- Carries one quadcopter motor. Datum: frame axis x = 0, lower plate's top face z = 0.
- Top plate, 1.6 thick: underside z 21, edge x 68.5, middle tab to x 72, narrowing from 6.4 to 4.4 wide. M2.5 screws enter from above at (34.5, 0) and (64, ±15).
- Lower plate, 1.6 thick: edge x 70.4, straight for about 23. M2.5 screws enter from below at (65, ±10), tightened to 300 N each.
- Leg head: lies against the plate's underside, runs on to x 77.5 and needs backing there against 470 N. Its tongue, 2.4 × 8 and 2 high, stands at x 74.
- Motor: centre x 240, z 37, axis leaning 3° inward; M3 screws on crossed 16 and 19 mm spacings, up to 25; 8 mm shaft relief. Thrust 10 N.
- Damp, outdoors; at most 50 g.
- 80,000 a year.

Thrust puts 1.75 N m into the root, and the arm must stay light. It is moulded in PA6-GF30 as a spine with two 1.7 mm side rails and 1.3 mm zigzag ribs, all open from below so one core forms them. The underside sweeps down toward the root, where the moment is greatest.

A 3 × 140 mm carbon rod is moulded into the spine and keeps its stiffness when the nylon is damp. Four saddles and three pins hold it in the mould and leave small holes.

The root is an open triangle under the top plate and two posts on the lower one, with 3.5 mm holes for five heat-set brass inserts. A notch takes the plate's tab with 0.1 mm play.

A heel drops 1.6 mm past the lower plate's edge, so its sole is flush with the plate and backs the leg. Its slot takes the tongue.

The pad has four slotted spokes, 3 mm thick, so M3 × 6 screws reach 3 mm into the motor.

The model, in build123d:

```python
"""Arm."""

import functools
from math import cos, radians, sin, sqrt, tan
from build123d import *

WHEELBASE = 480
PLATE = 1.6
GAP = 21  # between the plates
DRAFT, RIB_DRAFT = 1, 0.6
LEAD_IN, PLAY = 0.3, 0.1  # chamfer of a mouth or tip; clearance a side where one moulding locates another piece
INSERT_D = 3.5
INSERT_HOLE = 6
TOP_SCREWS = ((34.5, 0), (64, 15), (64, -15))  # along and across an arm
LEG_SCREWS = ((65, 10), (65, -10))
PAD_X, PAD_R, PAD_T = WHEELBASE / 2, 21.5, 4.5
PAD_TOP, PAD_TILT = 37, 3  # the rotor axis leans inward
ARM_TOP = 39
NOSE_X, NOSE_HALF, CORNER_R = 30.5, 4.6, 2
SHOULDER_X, ROOT_HALF = 61, 19.2
WAIST_X, WAIST_HALF, NECK_R = 150, 12.2, 30
SPINE_RISE, SPINE_HALF, SEAT_LEAN = 5, 4.2, 10  # the top plate lies flush behind a step, whose wall leans back to lead it in
HEEL_X, BELLY, BELLY_END_X, BELLY_R = 70.6, (105, 15.4), 224, 0.6  # the underside sweeps up from the heel in an arc, then runs straight to the pad
HEEL_END_X, HEEL_END_HALF, LIP_HALF, LIP_TURN, LIP_R = 77.5, 5.2, 12.3, 0.8, 1.8
TONGUE_X, TONGUE = 74, (2.4, 8, 2)  # on the leg's head, in a slot of the heel
TRIANGLE_T = 5
TRIANGLE_WINDOW = ((39, 3.6), (59.5, 13.2))
POST_X, POST_INNER, POST_OUTER, POST_SLIT = 61, 6.3, 13.7, 2.6
ROOT_WALL_X, ROOT_WALL, ROOT_DECK, BOSS_DEPTH = 69.2, 2.8, 4, 7.5
POST_CORE_D, POST_CORE_DEPTH = (3.1, 2.5), 18
WALL_CORE_Y, WALL_CORE_D = 12.6, (2.4, 2)  # cores the corner of post and cross wall from below
ROOF_FALL, ROOF_BLEND = 18, 150  # degrees from the spine down to the side rails; radius of the blends
ROOF_LINE = ((70, 4.6), (104, 0), (192, 0), (226, 3.6))  # x, and how far the fall is eased there
LATTICE_X, BAY, BAYS, CROSS_RIBS, SPINE_ROOT_HALF = 78, 9.3, 15, 4, 5.4
RIB, SIDE_RAIL, WINDOW_R = 1.3, 1.7, 0.5
CHANNEL_X, CHANNEL_W, ROD_COVER = (78.2, 132), 4.9, 1.6  # cores the spine from below
ROD_D, ROD_L, ROD_START, ROD_RISE = 3, 140, (TONGUE_X, 18.1), 6
ROD_PINS, ROD_PIN_D = (97, 172), 1.5
ROD_SADDLES, SADDLE, SADDLE_DROP, ROD_STOP_D = (ROD_START[0], *ROD_PINS, 208), (2, 4.4), 0.4, 2.4
MOTOR_PATTERN, MOTOR_PLAY, MOTOR_SLOT_END, MOTOR_SLOT_W, SHAFT_RELIEF = (16, 19), 0.3, 13.5, 3.6, 8.2
SPOKE, PAD_RIM, PAD_WINDOW_R = 7.6, 4, 1.2
SPOKE_T = 3  # M3 x 6 screws reach 3 into the motor; their heads lie in a recess under the spokes
CORNER_X = 68.5
TAB_X, TAB_HALF, TOP_CORNER_R = 72, (3.2, 2.2), 0.8  # each tab lies in a notch of the same shape, and clocks its arm
STEP_X = CORNER_X + PLAY
UP = (Align.CENTER, Align.CENTER, Align.MIN)
DOWN = (Align.CENTER, Align.CENTER, Align.MAX)


def both_sides(points):
    """The points below the x axis, and back along their mirror images."""
    return [(x, -y) for x, y in points] + [(x, y) for x, y in reversed(points)]


def nearest(sketch, point):
    return sketch.vertices().sort_by_distance((*point, 0))[0]


def spine_z(x):
    return GAP + PLATE + (x - STEP_X) * tan(radians(SPINE_RISE))


def pad_z(x):
    return PAD_TOP + (x - PAD_X) * tan(radians(PAD_TILT))


def rod_z(x):
    return ROD_START[1] + (x - ROD_START[0]) * tan(radians(ROD_RISE))


def belly_z(x):
    """The straight part of the arm's underside."""
    return BELLY[1] + (x - BELLY[0]) * (pad_z(BELLY_END_X) - PAD_T - BELLY[1]) / (BELLY_END_X - BELLY[0])


def half_width(x):
    """The flank is one arc from the shoulder to the waist, and straight from there."""
    run, rise = WAIST_X - SHOULDER_X, ROOT_HALF - WAIST_HALF
    radius = (run**2 + rise**2) / (2 * rise)
    return WAIST_HALF + radius - sqrt(radius**2 - max(WAIST_X - x, 0) ** 2)


ROD_PLACE = Pos(ROD_START[0], 0, ROD_START[1]) * Rot(0, 90 - ROD_RISE, 0)


@functools.cache
def above_arm(reach=50):
    """All that lies above the arm: plate seat, notch, spine, the falls to each side and the motor seat."""
    x0, x1, top = NOSE_X - reach, PAD_X + PAD_R + reach, ARM_TOP + reach
    crest_x = (pad_z(0) - spine_z(0)) / (tan(radians(SPINE_RISE)) - tan(radians(PAD_TILT)))
    with BuildPart() as room:
        with BuildSketch(Plane.XZ):
            Polygon((x0, GAP), (SHOULDER_X, GAP), (SHOULDER_X, spine_z(SHOULDER_X)), (crest_x, spine_z(crest_x)), (x1, pad_z(x1)), (x1, top), (x0, top), align=None)
        extrude(amount=reach, both=True)
        with BuildSketch(Plane.XY.offset(GAP)) as seat:
            Polygon(*both_sides(((NOSE_X, reach + 1), (STEP_X, reach + 1), (STEP_X, TAB_HALF[0] + PLAY), (TAB_X + PLAY, TAB_HALF[1] + PLAY))), align=None)
            fillet(seat.vertices(), TOP_CORNER_R)
        extrude(amount=1.5 * PLATE, taper=-SEAT_LEAN)
        for side in (1, -1):
            with BuildSketch(Plane.XZ.offset(-side * SPINE_HALF)) as fall:
                line = [(x, spine_z(x) + ease) for x, ease in ROOF_LINE]
                Polygon(*line, (line[-1][0], top), (line[0][0], top), align=None)
                fillet([nearest(fall, p) for p in line[1:-1]], ROOF_BLEND)
            extrude(amount=(PAD_R - SPINE_HALF) / cos(radians(ROOF_FALL)), dir=(0, side * cos(radians(ROOF_FALL)), -sin(radians(ROOF_FALL))))
    return room.part


def lattice_cells():
    """The triangles between the centre lines of the ribs on the +y side."""
    spine = lambda x: (x, SPINE_HALF - RIB / 2)
    rail = lambda x: (x, half_width(x) - SIDE_RAIL + RIB / 2 - (ARM_TOP - belly_z(x)) * tan(radians(DRAFT)))
    first = ROOT_WALL_X + ROOT_WALL - RIB / 2
    xs = [LATTICE_X + k * BAY for k in range(BAYS + 1)]
    foot = (first, SPINE_ROOT_HALF)
    cells = [(foot, rail(xs[0]), rail(first)), (foot, (xs[0], foot[1]), rail(xs[0]))]
    for k, x in enumerate(xs[:-1]):
        apex, base = (spine, rail) if k % 2 == 0 else (rail, spine)
        if k >= CROSS_RIBS:
            cells.append((apex(x), base(x + BAY), base(x - BAY)))
        else:
            cells += [(apex(x), base(x + way * BAY), base(x)) for way in (1, -1) if k or way > 0]
    return cells


@functools.cache
def make_arm():
    neck_x = PAD_X - sqrt((PAD_R + NECK_R) ** 2 - (WAIST_HALF + NECK_R) ** 2)
    share = PAD_R / (PAD_R + NECK_R)
    neck_end = (PAD_X + (neck_x - PAD_X) * share, (WAIST_HALF + NECK_R) * share)
    deep = ARM_TOP + 1
    with BuildPart() as arm:
        # Plan, drafted downward from the top face
        with BuildSketch(Plane.XY.offset(ARM_TOP).rotated((180, 0, 0))) as plan:
            with BuildLine():
                for s in (1, -1):
                    Line((NOSE_X, s * NOSE_HALF), (SHOULDER_X, s * ROOT_HALF))
                    TangentArc((WAIST_X, s * WAIST_HALF), (SHOULDER_X, s * ROOT_HALF), tangent=(-1, 0))
                    Line((WAIST_X, s * WAIST_HALF), (neck_x, s * WAIST_HALF))
                    TangentArc((neck_x, s * WAIST_HALF), (neck_end[0], s * neck_end[1]), tangent=(1, 0))
                ThreePointArc(neck_end, (PAD_X + PAD_R, 0), (neck_end[0], -neck_end[1]))
                Line((NOSE_X, NOSE_HALF), (NOSE_X, -NOSE_HALF))
            make_face()
            fillet([nearest(plan, p) for p in both_sides(((NOSE_X, NOSE_HALF), (SHOULDER_X, ROOT_HALF)))], CORNER_R)
        extrude(amount=deep, taper=DRAFT)
        add(above_arm(), mode=Mode.SUBTRACT)

        # Underside: the open triangle, the posts' feet, the belly and the pad
        end_x, under = PAD_X + 2 * PAD_R, GAP - TRIANGLE_T
        with BuildSketch(Plane.XZ):
            with BuildLine():
                belly = Line(BELLY, (BELLY_END_X, belly_z(BELLY_END_X)))
                TangentArc(BELLY, (HEEL_X, 0), tangent=-(belly % 0))
                Polyline((HEEL_X, 0), (POST_X, 0), (POST_X - under * tan(radians(DRAFT)), under), (0, under), (0, -5), (end_x, -5), (end_x, pad_z(end_x) - PAD_T), belly @ 1)
            make_face()
        extrude(amount=2 * PAD_R, both=True, mode=Mode.SUBTRACT)
        soles = arm.faces().filter_by(lambda f: f.normal_at().Z < -0.5 and f.center().X > HEEL_X)
        fillet([e for e in soles.edges() if abs(e.center().Y) > 1 or e.center().X > PAD_X], BELLY_R)

        # Heel
        with BuildSketch() as heel:
            lip_end = (HEEL_X + LIP_TURN, LIP_HALF + LIP_TURN)
            Polygon(*both_sides(((HEEL_X, LIP_HALF), lip_end, (TONGUE_X - 1, lip_end[1]), (HEEL_END_X, HEEL_END_HALF))), align=None)
            fillet(heel.vertices().group_by(Axis.X)[0], LIP_R)
        extrude(amount=BOSS_DEPTH, taper=-DRAFT)
        extrude(heel.sketch, -PLATE, taper=SEAT_LEAN)

        # Root: window of the triangle, and recesses that leave two posts on a cross wall
        with BuildSketch(Plane.XY.offset(under - 1)) as window:
            Polygon(*both_sides(TRIANGLE_WINDOW), align=None)
            fillet(window.vertices(), 1.5)
        extrude(amount=TRIANGLE_T + 2, taper=DRAFT, mode=Mode.SUBTRACT)
        with BuildSketch(Plane.XY.offset(-1)):
            with Locations((POST_X, 0)):
                RectangleRounded(2 * (ROOT_WALL_X - POST_X), 2 * POST_INNER, 1)
        extrude(amount=GAP - ROOT_DECK + 1, taper=DRAFT, mode=Mode.SUBTRACT)
        with BuildSketch(Plane.XY.offset(-1)):
            with Locations(*[(POST_X, s * (POST_OUTER + POST_SLIT / 2)) for s in (1, -1)]):
                RectangleRounded(2 * (ROOT_WALL_X - POST_X - WALL_CORE_D[1]), POST_SLIT, 0.8)
        extrude(amount=GAP - BOSS_DEPTH + 1, taper=RIB_DRAFT, mode=Mode.SUBTRACT)

        # Lattice
        for cell in lattice_cells():
            x0, x1 = min(x for x, _ in cell), max(x for x, _ in cell)
            floor = min(belly_z(x0), BELLY[1] * (x0 - HEEL_X) / (BELLY[0] - HEEL_X)) - (1 + PLATE * (x0 < HEEL_END_X))
            with BuildSketch(Plane.XY.offset(floor)) as opening:
                Polygon(*cell, align=None)
                offset(amount=-RIB / 2, kind=Kind.INTERSECTION)
                fillet(opening.vertices(), WINDOW_R)
                mirror(about=Plane.XZ)
            extrude(amount=spine_z(x1) + 0.5 - floor, dir=(0, 0, 1), taper=RIB_DRAFT, mode=Mode.SUBTRACT)

        # Channel under the spine, and the slot for the leg's tongue
        with BuildPart(mode=Mode.SUBTRACT):
            with BuildSketch(Plane.XY.offset(-PLATE)):
                with Locations((sum(CHANNEL_X) / 2, 0)):
                    SlotOverall(CHANNEL_X[1] - CHANNEL_X[0], CHANNEL_W)
                with Locations((TONGUE_X, 0)):
                    RectangleRounded(TONGUE[0] + 2 * PLAY, TONGUE[1] + 2 * PLAY, WINDOW_R)
            extrude(amount=deep, taper=RIB_DRAFT)
            ceiling = Plane((ROD_START[0], 0, ROD_START[1] - ROD_D / 2 - ROD_COVER), z_dir=(-sin(radians(ROD_RISE)), 0, cos(radians(ROD_RISE))))
            split(bisect_by=ceiling, keep=Keep.BOTTOM)

        # Motor pad: four windows, four slotted spokes and the shaft relief
        with BuildSketch(Plane((PAD_X, 0, PAD_TOP - PAD_T - 2))) as pad:
            Circle(PAD_R - PAD_RIM)
            for angle in (45, -45):
                Rectangle(2 * PAD_R, SPOKE, rotation=angle, mode=Mode.SUBTRACT)
            fillet(pad.vertices(), PAD_WINDOW_R)
            Circle(SHAFT_RELIEF / 2)
            for angle, pattern in zip((45, 135), MOTOR_PATTERN):
                start = pattern / 2 - MOTOR_PLAY
                with PolarLocations((start + MOTOR_SLOT_END) / 2, 2, angle):
                    SlotCenterToCenter(MOTOR_SLOT_END - start, MOTOR_SLOT_W)
        extrude(amount=2 * PAD_T, taper=RIB_DRAFT, mode=Mode.SUBTRACT)
        with Locations(Pos(PAD_X, 0, PAD_TOP - SPOKE_T) * Rot(0, -PAD_TILT, 0)):
            Cone(PAD_R - PAD_RIM + 1.6, PAD_R - PAD_RIM + 0.4, PAD_T - SPOKE_T + 0.5, align=DOWN, mode=Mode.SUBTRACT)

        # Seats of the inserts
        for seat, points in ((Plane.XY.offset(GAP), TOP_SCREWS), (Plane.XY.rotated((180, 0, 0)), LEG_SCREWS)):
            with Locations(seat), Locations(*points):
                Cylinder(INSERT_D / 2, INSERT_HOLE, align=DOWN, mode=Mode.SUBTRACT)
                Cone(INSERT_D / 2, INSERT_D / 2 + LEAD_IN, LEAD_IN, align=DOWN, mode=Mode.SUBTRACT)
        with Locations(*LEG_SCREWS):
            Cone(POST_CORE_D[0] / 2, POST_CORE_D[1] / 2, POST_CORE_DEPTH, align=UP, mode=Mode.SUBTRACT)
        with Locations((ROOT_WALL_X, WALL_CORE_Y), (ROOT_WALL_X, -WALL_CORE_Y)):
            Cone(WALL_CORE_D[0] / 2, WALL_CORE_D[1] / 2, POST_CORE_DEPTH, align=UP, mode=Mode.SUBTRACT)

        # Room of the carbon rod, and the holes left by the saddles and pins that hold it in the mould
        with Locations(ROD_PLACE):
            Cylinder(ROD_D / 2, ROD_L, align=UP, mode=Mode.SUBTRACT)
        for x in ROD_SADDLES:
            with BuildSketch(Plane((x, 0, rod_z(x) - SADDLE_DROP))):
                RectangleRounded(*SADDLE, WINDOW_R)
            extrude(amount=-2 * ROD_D, taper=-RIB_DRAFT, mode=Mode.SUBTRACT)
        for x, d in (*[(x, ROD_PIN_D) for x in ROD_PINS], (ROD_START[0] + ROD_L * cos(radians(ROD_RISE)), ROD_STOP_D)):
            with Locations((x, 0, rod_z(x))):
                Cylinder(d / 2, 2 * ROD_D, align=UP, mode=Mode.SUBTRACT)
    return arm.part


result = make_arm()
```
